Front half of a curtain opener's gearbox; the datum is the wheel's axle on the split plane, with depths forward and heights downward. A 5 x 3 bush starts at depth 7.5 beside a wheel 21 across and 14 wide. Gear pins of 2 mm lie at 16.45, 33.25, 46.06, 59.44 and 72.59, their tips at depths 4.7, 4.7, 4.7, 1.6 and -0.8, the gears' front faces at 2.05, 2.05, 2.4, -2.1 and -3.6. A motor plate, 28 x 1.2, has its underside at 89 and its edge at depth 3, and must be held without play. A bar sweeps depths 6.3 to 8.6 from 27.8 to 49.3; a cover lies at 12.3. Tapping screws of 2.2 mm arrive from the rear half, their tips at depth 8.2, at x ±8.9 (24.85), -13 (70) and 13 (82.7); the cover's 4.6 mm posts pass at 13 (70) and -13 (82.7). Bush and pins each load it with 45 N; 50,000 a year, up to 50 °C.

Five pins and a bush must stay in line under steady load and warmth, so I choose PA6-GF30, moulded as a tray with 1.4 mm floor and walls.

Bosses rise from the floor to 0.15 mm short of each gear and keep it from drifting forward; the only end thrust, the motor pinion's push on the lowest gear, goes to the rear half. Blind 2.1 mm seats in them shut the pins in. The two lowest bosses, 13.5 and 12 mm tall on a 4.6 mm foot, would lean by about 0.3 and 0.2 mm under 45 N if they stood free, with 4000 MPa for the warm nylon. So each has a 1.2 mm cross rib to both side walls, and a third rib joins the two against a push up or down; all rise from the floor to the split. The shortest, 13 mm long and 10 mm tall, gives by 45 x 10 / (1500 x 1.1 x 13) = 0.02 mm in shear, with 1500 MPa for the nylon, and the floor and the boss's free top add about as much. The bush is pressed into a boss beside the wheel.

The bar needs its sweep, so the front is recessed by 5.4 mm, to a face 0.3 mm behind the bar. The pin seats behind it end 1 mm short of that face.

Two ribs carry narrow ridges that overlap the motor plate's edge by 0.2 mm. They crush as the halves close and take up the play without shims. The plate and the two halves may each be out by 0.05 mm, 0.15 mm in all: an overlap of 0.05 mm would leave some plates 0.1 mm loose, while 0.2 mm always leaves 0.05 mm or more to crush.

The screws cut their own threads in 1.9 mm pilot holes. Open slots at the sides let the cover's posts through. Everything draws front to back, so the mould needs no slide.

The model, in CadQuery:

```python
"""Front housing. x runs across, y to the rear, z up. The wheel's axle lies at z 199 and the split at y -3 (TRACK_Y),
so the brief's depths are -3 - y and its heights 199 - z."""

import math
import cadquery as cq

LENGTH = 203
SHELL_SCREWS = [(13, 129), (-13, 116.3)]
BOSS_D = 4.6
TRACK_Y, WHEEL_Z = -3, 199
JOURNAL_D = 3
BUSH_D = 5
BUSH_LENGTH = 3
CHEEK = 7.5
SHIFT = 0.3
CROWN_PINION = 11
SECOND_TEETH = 41
PINION_TEETH = 12
THIRD_TEETH = 32
IDLER_TEETH = 24
WHEEL_TEETH = 23
FINE, MIDDLE, COARSE = 0.5, 0.6, 0.7  # modules
UPPER_IDLER_Z = WHEEL_Z - COARSE * (WHEEL_TEETH + IDLER_TEETH) / 2
LOWER_IDLER_Z = UPPER_IDLER_Z - COARSE * IDLER_TEETH
THIRD_Z = LOWER_IDLER_Z - COARSE * ((IDLER_TEETH + PINION_TEETH) / 2 + SHIFT)
SECOND_Z = THIRD_Z - MIDDLE * ((THIRD_TEETH + PINION_TEETH) / 2 + SHIFT)
CROWN_Z = SECOND_Z - FINE * ((SECOND_TEETH + CROWN_PINION) / 2 + SHIFT)
CROWN_Y, SECOND_Y, THIRD_Y, IDLER_Y = (9.05, 0.6), (5.7, -0.9), (2.5, -5.4), (-0.95, -5.05)  # rear and front face
GEAR_PINS = [(CROWN_Z, CROWN_Y), (SECOND_Z, SECOND_Y), (THIRD_Z, THIRD_Y), (LOWER_IDLER_Z, IDLER_Y), (UPPER_IDLER_Z, IDLER_Y)]
PIN_LENGTH = 14
PIN_TIP = -7.7
PIN_SEAT = 2.1
END_PLAY = 0.15
CASE_FRONT, CASE_WALL, CASE_HALF, CASE_LOW, CASE_TOP, COLLAR_HALF = -14.4, 1.4, 12.5, 108.3, 191.9, 10.6
CASE_SCREWS = [*((x, (UPPER_IDLER_Z + LOWER_IDLER_Z) / 2) for x in (-8.9, 8.9)), *((-x, z) for x, z in SHELL_SCREWS)]
MOTOR_Z = 110
PLATE_HALF, PLATE_Y, PLATE_T, PLATE_CRUSH = 14, -6, 1.2, 0.2
FLOAT = (-2.5, 3)
BAR_Y, BAR_Z = (-8.6, -6.3), (152.2, 168.2)  # y from the track
SIDES = (-1, 1)


def mirrored(points):
    """A profile from the points of its right half."""
    return [*points, *((-x, z) for x, z in reversed(points))]


def prism(points, start, end, draft):
    """A counterclockwise x, z outline drawn to the rear from one y to another, narrowing by the draft with sharp corners."""
    inset = (end - start) * math.tan(math.radians(draft))
    base = [cq.Vector(x, start, z) for x, z in points]
    tip = []
    for i, (x, z) in enumerate(points):
        (x0, z0), (x1, z1) = points[i - 1], points[(i + 1) % len(points)]
        n0 = cq.Vector(z0 - z, 0, x - x0).normalized()
        n1 = cq.Vector(z - z1, 0, x1 - x).normalized()
        tip.append(cq.Vector(x, end, z) + (n0 + n1) * (inset / (1 + n0.dot(n1))))
    sides = [[base[i - 1], base[i], tip[i], tip[i - 1]] for i in range(len(points))]
    faces = [cq.Face.makeFromWires(cq.Wire.makePolygon(loop, close=True)) for loop in (base, tip, *sides)]
    return cq.Workplane(obj=cq.Solid.makeSolid(cq.Shell.makeShell(faces)))


def block(x0, x1, z0, z1, start, end, draft):
    """A drafted rectangular rib or pocket, drawn to the rear."""
    return (
        cq.Workplane("ZX", origin=((x0 + x1) / 2, start, (z0 + z1) / 2))
        .rect(z1 - z0, abs(x1 - x0))
        .extrude(end - start, taper=draft)
    )


def disc(d, x, z, start, end, draft=0):
    """A round boss or hole along y, narrowing by the draft."""
    height = abs(end - start)
    foot, way = cq.Vector(x, start, z), cq.Vector(0, math.copysign(1, end - start), 0)
    if not draft:
        return cq.Workplane(obj=cq.Solid.makeCylinder(d / 2, height, foot, way))
    tip = d / 2 - height * math.tan(math.radians(draft))
    return cq.Workplane(obj=cq.Solid.makeCone(d / 2, tip, height, foot, way))


def pilot(x, z, mouth, end, d):
    """A hole along y for a thread-forming screw or a pin, with a lead-in; the deep ones are drafted."""
    hole = disc(d, x, z, mouth, end, 0.5 if abs(end - mouth) > 7 else 0)
    return hole.union(disc(d + 0.6, x, z, mouth, mouth + math.copysign(0.4, end - mouth), 40))


def case_half():
    """The outer edge of the housing's right half, from the channel for the motor plate upward."""
    return [(12.6, CASE_LOW), (15.8, CASE_LOW), (15.8, 112.9), (13.2, 112.9), (13.2, 120), (CASE_HALF, 122), (CASE_HALF, CASE_TOP)]


def pin_end(faces):
    """The y of a pin's rear end: it is centred on its gear, as far as the bar in front allows."""
    return max((sum(faces) + PIN_LENGTH) / 2, PIN_TIP + PIN_LENGTH)


# Floor, side walls, collar round the wheel and bearing bosses.
floor, cheek, inner = CASE_FRONT + CASE_WALL, TRACK_Y - CHEEK, CASE_HALF - CASE_WALL
low, high = MOTOR_Z - 0.06, MOTOR_Z + PLATE_T + 0.06
case = prism(mirrored([*case_half(), (COLLAR_HALF, CASE_TOP), (COLLAR_HALF, LENGTH - 0.1)]), CASE_FRONT, floor, 0.5)
wall = prism(
    [*case_half(), (inner, CASE_TOP), (inner, 121.5), (11.6, 119.5), (11.6, high), (PLATE_HALF + 0.1, high), (PLATE_HALF + 0.1, low), (12.6, low)],
    CASE_FRONT, TRACK_Y, 0.5,
)
case = case.union(wall).union(wall.mirror("YZ"))
case = case.union(block(-COLLAR_HALF, COLLAR_HALF, LENGTH - 0.1 - CASE_WALL, LENGTH - 0.1, CASE_FRONT, cheek, 0.5))
case = (
    case.union(disc(7.4, 0, WHEEL_Z, floor, cheek, 0.5))
    .cut(disc(BUSH_D - 0.04, 0, WHEEL_Z, cheek, cheek - BUSH_LENGTH))
    .cut(disc(BUSH_D + 0.5, 0, WHEEL_Z, cheek, cheek - 0.3, 44))
    .cut(disc(JOURNAL_D + 0.7, 0, WHEEL_Z, CASE_FRONT, cheek - BUSH_LENGTH, 1))
)
for z, faces in GEAR_PINS:
    case = case.union(disc(4.6, 0, z, floor, faces[1] - END_PLAY, 0.5))
for x, z in CASE_SCREWS:
    case = case.union(disc(BOSS_D + 0.2, x, z, CASE_FRONT, TRACK_Y, 0.5))

# The room in the housing's front in which the bar travels.
RECESS_Y, RECESS_Z = TRACK_Y + BAR_Y[1] + 0.3, (BAR_Z[0] + FLOAT[0] - 0.4, BAR_Z[1] + FLOAT[1] + 0.4)
case = case.union(
    block(0.5 - CASE_HALF, CASE_HALF - 0.5, RECESS_Z[0] - CASE_WALL, RECESS_Z[1] + CASE_WALL, floor, RECESS_Y + CASE_WALL, 2)
).cut(block(-CASE_HALF - 3, CASE_HALF + 3, *RECESS_Z, CASE_FRONT, RECESS_Y, 3))

# Ribs that brace the tall bosses of the two lowest pins: one from each to both side walls, and one between the two.
for z in (CROWN_Z, SECOND_Z):
    case = case.union(block(0.5 - CASE_HALF, CASE_HALF - 0.5, z - 0.6, z + 0.6, floor, TRACK_Y, 0.5))
case = case.union(block(-0.6, 0.6, CROWN_Z, SECOND_Z, floor, TRACK_Y, 0.5))

# Two ribs, whose ridges crush on the motor plate's edge and clamp it against the rear half's floor.
for s in SIDES:
    case = case.union(
        block(s * 8, s * 9.5, CASE_LOW + 0.4, MOTOR_Z + PLATE_T + 1.4, floor, PLATE_Y - 0.4, 0.5)
    ).union(
        block(s * 8.1, s * 9.4, CASE_LOW + 0.5, MOTOR_Z + PLATE_T + 1.3, PLATE_Y - 0.4, PLATE_Y + PLATE_CRUSH, 45)
    )

for x, z in CASE_SCREWS:
    case = case.cut(pilot(x, z, TRACK_Y, floor, 1.9))
for z, faces in GEAR_PINS:
    tip = pin_end(faces) - PIN_LENGTH
    case = case.cut(pilot(0, z, faces[1] - END_PLAY, tip - 0.3, PIN_SEAT))
    case = case.cut(disc(2.2, 0, z, CASE_FRONT, tip - 1.7, 1))

# Open slots that the cover's two posts pass through; they are 5 wide at the front and widen to the split.
depth = TRACK_Y - CASE_FRONT
grow = depth * math.tan(math.radians(0.5))
profile = cq.Sketch().rect(10.5 + 2 * grow, 5 + 2 * grow).vertices().fillet(2.4 + grow)
for x, z in SHELL_SCREWS:
    slot = (
        cq.Workplane("XZ", origin=(x + math.copysign(2.75, x), TRACK_Y, z))
        .placeSketch(profile)
        .extrude(depth, taper=0.5)
    )
    case = case.cut(slot)

result = case
```
